Two steering arms on a toy car must turn together, and a motor-driven lever must push them sideways. This bar does both. Datum: midway between its end pivots; "ahead" is toward the car's nose.

- End pivots: fixed 3 mm brass sleeves 70 mm apart. The height free between arm and nut is 2.3 mm, and the bar must swing without being clamped.
- Lever pin: 2.5 mm plain steel at the middle of the bar. It pushes sideways with up to 5.3 N. In normal use it also travels from 0.8 to 3.7 mm ahead of the pivot line, and to 5.3 mm when the stops are struck. It must never reach an end.
- The lever's hub comes within 10 mm ahead of the pivot line, near the middle.
- Indoor use; 20,000 a year.

A slot turns the lever's arc into sideways motion. It is 2.65 mm wide, which gives the pin 0.15 mm of play. Its end centres lie 5.9 mm ahead of the pivot line and 1.3 mm behind it, so the pin stays 0.6 mm short of the front end even in a hard stop.

The slot would cut most of the way through a bar 9.4 mm wide. I therefore widen the middle into a lug, 11.5 mm across and 15 mm fore and aft. This leaves 4.4 mm beside the slot and about 2.2 mm ahead of it. The lug ends 9.4 mm ahead, clear of the lever's hub.

The bar is 2 mm thick, so 0.3 mm of the height at the pivots stays free. The end holes are 3.1 mm for the 3 mm sleeves. It is moulded in ABS and parted at the top face. The outer edges are drafted; the slot and holes are straight. Two 2.6 mm holes are spare.

The model, in build123d:

```python
"""Tie bar."""

from build123d import *

DRAFT = 0.5
SLEEVE_D = 3
PIVOT_BORE = SLEEVE_D + 0.1
KINGPIN_X = 35
TIE_T, TIE_W, TIE_END, TIE_R, TIE_HOLE_X, TIE_HOLE = 2, 9.4, 5.4, 3.5, 20.3, 2.6
LUG_W, LUG_REAR, LUG_R = 11.5, 5.6, 0.8
LUG_FRONT, SLOT_FRONT = -9.4, -5.9  # the pin never reaches the slot's end, even when the stops are struck
SLOT_REAR, SLOT_W = 1.3, 2.65


def both_sides(points):
    return [(side * x, y) for x, y in points for side in (-1, 1)]


with BuildPart() as bar:
    with BuildSketch() as outline:
        RectangleRounded(2 * (KINGPIN_X + TIE_END), TIE_W, TIE_R)
        with Locations((0, (LUG_REAR + LUG_FRONT) / 2)):
            RectangleRounded(LUG_W, LUG_REAR - LUG_FRONT, LUG_R)
    extrude(amount=TIE_T)
    draft(bar.faces().filter_by(Plane.XY, reverse=True), Plane.XY.offset(TIE_T), -2 * DRAFT)
    with BuildSketch():
        with Locations((0, (SLOT_REAR + SLOT_FRONT) / 2)):
            SlotCenterToCenter(SLOT_REAR - SLOT_FRONT, SLOT_W, rotation=90)
    extrude(amount=TIE_T, mode=Mode.SUBTRACT)
    with Locations(*both_sides([(KINGPIN_X, 0)])):
        Hole(PIVOT_BORE / 2)
    with Locations(*both_sides([(TIE_HOLE_X, 0)])):
        Hole(TIE_HOLE / 2)

result = bar.part
```
